Protect the rim of a fisheye lens that looks down from a quadcopter.

- Datum: the foremost point of the glass, on the lens axis. Distances count back from there.
- The barrel is 20 mm across from 2 to 7 mm back.
- The lens sees 185°, so its view reaches 2.5° behind the plane through the datum.
- Two spacers, 6 mm across and tapped M3, end 4 mm back. They stand at (7, -11.5) and (-7, 11.5) mm from the axis.
- Load: its own weight in flight; knocks from hands and cables on the ground.
- The lens is screwed in and focused before this part goes on.
- Sand and sun.
- Quantity: 10 a year.

The guard must surround the glass yet stay out of a view wider than a half circle. A flat ring comes nearest to this if its front face lies just behind the glass's tip, but it doesn't stay out of the view for certain.

At 3 mm thick on spacers that end 4 mm back, the front face is 1 mm back. From the glass's tip the view's edge would fall back 0.8 mm at the part's outermost radius of 18 mm. But light from behind the tip's plane can't enter at the tip: it comes in through the flank of the dome, at the furthest back by the rim, 2 mm back. From there the edge lies 2.35 mm back at 18 mm, so the ring can stand up to 1.35 mm in the view. A ring set behind that edge would leave the glass's rim bare, so this one stays where it is, and the edge of the picture must be masked as far as ring and screw heads show in it. The two screw heads do stand 0.65 mm ahead of the glass. They show at the edge of the picture, and they touch a flat surface first.

The bore is 20.5 mm, which gives the barrel 0.25 mm all round and lets the ring slip over a focused lens. The ring is 32 mm across, with a 9 mm lobe round each 3.4 mm screw hole. Between hole and bore 1.5 mm remains. It is PETG, printed flat.

The model, in CadQuery:

```python
"""Lens guard. Its front face lies on z = 0, 1 mm back from the datum, and +z points back."""

import cadquery as cq

M3_CLEAR = 3.4
FISHEYE_SCREWS = [(7, -11.5), (-7, 11.5)]
LENS_D = 20
LENS_RING_D = 32
LENS_RING_T = 3
LENS_LOBE_D = 9

guard = (
    cq.Workplane("XY")
    .circle(LENS_RING_D / 2)
    .extrude(LENS_RING_T)
    .pushPoints(FISHEYE_SCREWS)
    .circle(LENS_LOBE_D / 2)
    .extrude(LENS_RING_T)
    .faces(">Z")
    .workplane(origin=(0, 0, 0))
    .hole(LENS_D + 0.5)
    .pushPoints(FISHEYE_SCREWS)
    .hole(M3_CLEAR)
)

result = guard
```
